Wet concrete is struck off by a replaceable blade on the front of an aluminium beam, 90 mm high with 5 mm corner radii, whose centre line runs 50 mm above the finished surface between end plates 940 mm apart. The blade meets 500 N of surplus, which should roll forward and not climb over the beam, and M6 threads in the beam's face lie 22 mm above and below the centre line, at 150 and 435 mm to either side of the middle. It must also cover two 42 mm bearing pockets in that face, centred 385 mm to one side and 388 mm to the other; the work is abrasive and alkaline, and 200 blades a year go into new robots.

Abrasion and alkali rule out bare aluminium and painted steel, so the blade is 2 mm 304 stainless, cut by laser, folded and passivated.

It is 930 mm long, which leaves 5 mm to each end plate. Its flat middle lies against the beam and has no openings but the eight 6.6 mm screw holes, so it shuts both pockets.

The lower lip leans 9 mm forward over 14 mm and ends on the finished plane, 50 mm below the centre line. The beam backs the sheet down to the fold, 14 mm above that edge. Even if the 500 N gathers on 100 mm of length at the very edge, bending at the fold is 500 x 14 / 67 = 104 MPa.

The upper lip leans 18 mm forward above the beam's face and turns the surplus back into the heap. Both folds also stiffen the sheet along its length between screws up to 300 mm apart.

The model, in build123d:

```python
"""Blade."""

import functools
import math
from build123d import *

CONCRETE_Z = 100  # the finished surface
CLEAR = {3: 3.4, 4: 4.5, 5: 5.5, 6: 6.6, 8: 9, 10: 11, 12: 13}
SCRAPER_Z = 150
SCRAPER_Y = 470
BLADE_T = 2
BLADE_SCREWS = [(y, z) for y in (-435, -150, 150, 435) for z in (-22, 22)]
piece = functools.cache


def side(y=0):
    """Seen from the right: x, z; faces -y."""
    return Plane.XZ.offset(-y)


def across(x=0):
    """Seen from the front: y, z; faces +x."""
    return Plane.YZ.offset(x)


def blend(before, corner, after, radius):
    """Start, middle and end of the arc that rounds a corner."""
    a, b = (before - corner).normalized(), (after - corner).normalized()
    half = math.radians(a.get_angle(b)) / 2
    run = radius / math.tan(half)
    return corner + a * run, corner + (a + b).normalized() * (radius / math.sin(half) - radius), corner + b * run


def outline(plane, corners):
    """A closed outline through corners (u, v) or (u, v, radius)."""
    points = [Vector(c[0], c[1]) for c in corners]
    turns = [blend(points[k - 1], p, points[(k + 1) % len(points)], c[2]) if c[2:] and c[2] else (p,) for k, (p, c) in enumerate(zip(points, corners))]
    with BuildSketch(plane) as sketch:
        with BuildLine():
            for last, turn in zip(turns[-1:] + turns, turns):
                if (turn[0] - last[-1]).length > 1e-6:
                    Line(last[-1], turn[0])
                if len(turn) == 3:
                    ThreePointArc(*turn)
        make_face()
    return sketch.sketch


def folded(plane, path, t, radius):
    """The section of a bent sheet: one face follows the path, the metal lies to its left. A corner may bring its own radius."""
    points = [Vector(p[:2]) for p in path]
    normals = [Vector(0, 0, 1).cross(b - a).normalized() for a, b in zip(points, points[1:])]
    near, far = [], []
    for corner, p, m, n in zip(path, points, normals[:1] + normals, normals + normals[-1:]):
        q, turn, r = p + (m + n) * (t / (1 + m.dot(n))), m.cross(n).Z, corner[2] if corner[2:] else radius
        near.append((p.X, p.Y, turn and r + t * (turn > 0)))
        far.append((q.X, q.Y, turn and r + t * (turn < 0)))
    return outline(plane, near + far[::-1])


def circles(plane, d, centres=((0, 0),)):
    with BuildSketch(plane) as sketch:
        with Locations(*centres):
            Circle(d / 2)
    return sketch.sketch


def cut(sketch, depth, both=False):
    extrude(sketch, depth, both=both, mode=Mode.SUBTRACT)


@piece
def make_blade():
    """Strikes the concrete off; the top lip rolls the surplus forward."""
    edge = CONCRETE_Z - SCRAPER_Z
    with BuildPart() as part:
        extrude(folded(side(), [(18, 56), (0, 40), (0, edge + 14), (9, edge)], BLADE_T, BLADE_T + 1), SCRAPER_Y - 5, both=True)
        cut(circles(across(), CLEAR[6], BLADE_SCREWS), BLADE_T)
    return part.part


result = make_blade()
```
